Two gear motors lie side by side inside a sealed crawler body, each driving a clutch behind it. This plate holds both motors and both clutches in line. Datum: the body's middle (y = 0) at axle height (z = 0).

- Motor axes at y ±22, z -29.4. In front: motor pilot 25 x 2.5, four M4 threads on a 35 circle. Behind: clutch pilot 25 x 3, body 40 across, lying flat on the plate, with one M3 screw at y ±41.7, z -15.6
- Two 11.7 mm shafts pass at y ±28, z 0
- Two spacers come from the gearbox behind, at y 0, z -2 and -45, with spigots 8 x 4 and M5 threads in their ends
- A board tray lies on top at z 11, with M4 screws at y ±12
- Walls at y ±49, floor at z -51

Each motor weighs 0.72 kg, is 131 long and gives 5 N m. Dry nitrogen inside. 80 a year.

Alignment decides this plate. One 25.015 bore goes right through for each motor. The motor's pilot enters 2.5 from the front and the clutch's 3 from behind, so both centre on the same surface. Together they use 5.5 of the 8 mm thickness.

It is milled from 6061-T6: light, stiff enough for a 5 N m reaction, and needing no coating in dry gas.

- The motor screws lie under the clutch body, so their heads are countersunk in the rear face.
- The spacers' spigots sit in 8 mm bores, 4.5 deep, and locate the plate on the gearbox. M5 screws pass through from the front.
- The plate is 97 wide, 0.5 clear of each wall, so the walls can't pull it out of line.
- 14 mm holes clear the two shafts.
- Two M4 threads in the top edge take the tray. 8 mm of thickness leaves 2 mm beside each thread.

CAD program (FreeCAD, mm):

```python
"""Motor plate, flat on its front face: x runs across the body, y up from axle height, and z rearward from the motors' side."""

import math
import FreeCAD as App
import Part
from FreeCAD import Vector

AXLE_X = 190
ROOM_Y = 49
FLOOR = -51
PINION_BACK = 34
BOX_M = 1
LOW_Z = (22, 38)
BOX_CENTRES = BOX_M * sum(LOW_Z) / 2
MAIN_Y, LAY_Y = 28, 22
LAY_Z = -math.sqrt(BOX_CENTRES**2 - (MAIN_Y - LAY_Y) ** 2)
WALL_T = 10
END_WALL_X = AXLE_X - PINION_BACK
MOTOR_X = -48
MOTOR_PLATE_T = 8
WALL_SCREW_X = END_WALL_X - WALL_T / 2
TIES_Z = (-2, -45)
SPIGOT_D = 8
SPIGOT_L = 4
PILOT_PLAY = 0.015
MOTOR_PILOT, PLATE_GAP = 25, 0.5  # the gap keeps the plate clear of the body's walls
MOTOR_PCD = 35
CLUTCH_EAR = 24
CLUTCH_EAR_ANGLE = 35
TRAY_Z = 11
TRAY_SCREWS = [(MOTOR_X - MOTOR_PLATE_T / 2, 12), (MOTOR_X - MOTOR_PLATE_T / 2, -12), (WALL_SCREW_X, 8), (WALL_SCREW_X, -8)]
PITCH = {1.6: 0.35, 2: 0.4, 2.5: 0.45, 3: 0.5, 4: 0.7, 5: 0.8, 6: 1, 8: 1.25}
CLEAR = {1.6: 1.8, 2: 2.4, 2.5: 2.9, 3: 3.4, 4: 4.5, 5: 5.5, 6: 6.6, 8: 9}


def polar(r, angle):
    return r * math.cos(math.radians(angle)), r * math.sin(math.radians(angle))


def circle_of(pcd, count=4, start=45):
    return [polar(pcd / 2, start + k * 360 / count) for k in range(count)]


def holes(shape, on, spots, *steps, lead=0):
    """Holes into the plane: (diameter, depth) of each step; lead chamfers the mouth."""
    axis = on.Rotation.multVec(Vector(0, 0, 1))
    tools = []
    for x, y in spots:
        if lead:
            r = steps[0][0] / 2
            tools.append(Part.makeCone(r, r + lead, lead, on.multVec(Vector(x, y, -lead)), axis))
        depth = lead
        for d, to in steps:
            tools.append(Part.makeCylinder(d / 2, to - depth, on.multVec(Vector(x, y, -to)), axis))
            depth = to
    return shape.cut(tools)


def tapped(shape, on, spots, m, depth, through=False, deeper=2.5):
    """Threads at their major diameter; the core hole of a blind one goes so many pitches deeper."""
    core = [] if through else [(round((m - PITCH[m]) * 20) / 20, depth + deeper * PITCH[m])]
    return holes(shape, on, spots, (m, depth), *core)


def sunk(shape, on, spots, m, depth):
    """Clearance holes with the countersink of ISO 10642."""
    return holes(shape, on, spots, (CLEAR[m], depth), lead=(2.24 * m - CLEAR[m]) / 2)


MAINS, LAYS, TIES = [(-MAIN_Y, 0), (MAIN_Y, 0)], [(-LAY_Y, LAY_Z), (LAY_Y, LAY_Z)], [(0, z) for z in TIES_Z]
PLATE_Y = ROOM_Y - PLATE_GAP
CLUTCH_SCREWS = [(s * (LAY_Y + polar(CLUTCH_EAR, CLUTCH_EAR_ANGLE)[0]), LAY_Z + polar(CLUTCH_EAR, CLUTCH_EAR_ANGLE)[1]) for s in (-1, 1)]

top = App.Placement(Vector(0, 0, MOTOR_PLATE_T), App.Rotation())
tray_side = App.Placement(Vector(0, TRAY_Z, MOTOR_PLATE_T / 2), App.Rotation(Vector(1, 0, 0), -90))

plate = Part.makeBox(2 * PLATE_Y, TRAY_Z - FLOOR, MOTOR_PLATE_T, Vector(-PLATE_Y, FLOOR, 0))
plate = plate.makeFillet(2, [e for e in plate.Edges if abs(e.Length - MOTOR_PLATE_T) < 1e-6])
plate = holes(plate, top, LAYS, (MOTOR_PILOT + PILOT_PLAY, MOTOR_PLATE_T), lead=0.4)
plate = holes(plate, top, MAINS, (14, MOTOR_PLATE_T))
plate = sunk(plate, top, [(y + a, z + b) for y, z in LAYS for a, b in circle_of(MOTOR_PCD)], 4, MOTOR_PLATE_T)
plate = holes(plate, top, TIES, (SPIGOT_D, SPIGOT_L + 0.5), (CLEAR[5], MOTOR_PLATE_T), lead=0.3)
plate = tapped(plate, top, CLUTCH_SCREWS, 3, MOTOR_PLATE_T, True)
plate = tapped(plate, tray_side, [(y, 0) for x, y in TRAY_SCREWS if x < 0], 4, 9.5)

result = plate.removeSplitter()
Part.show(result)
```
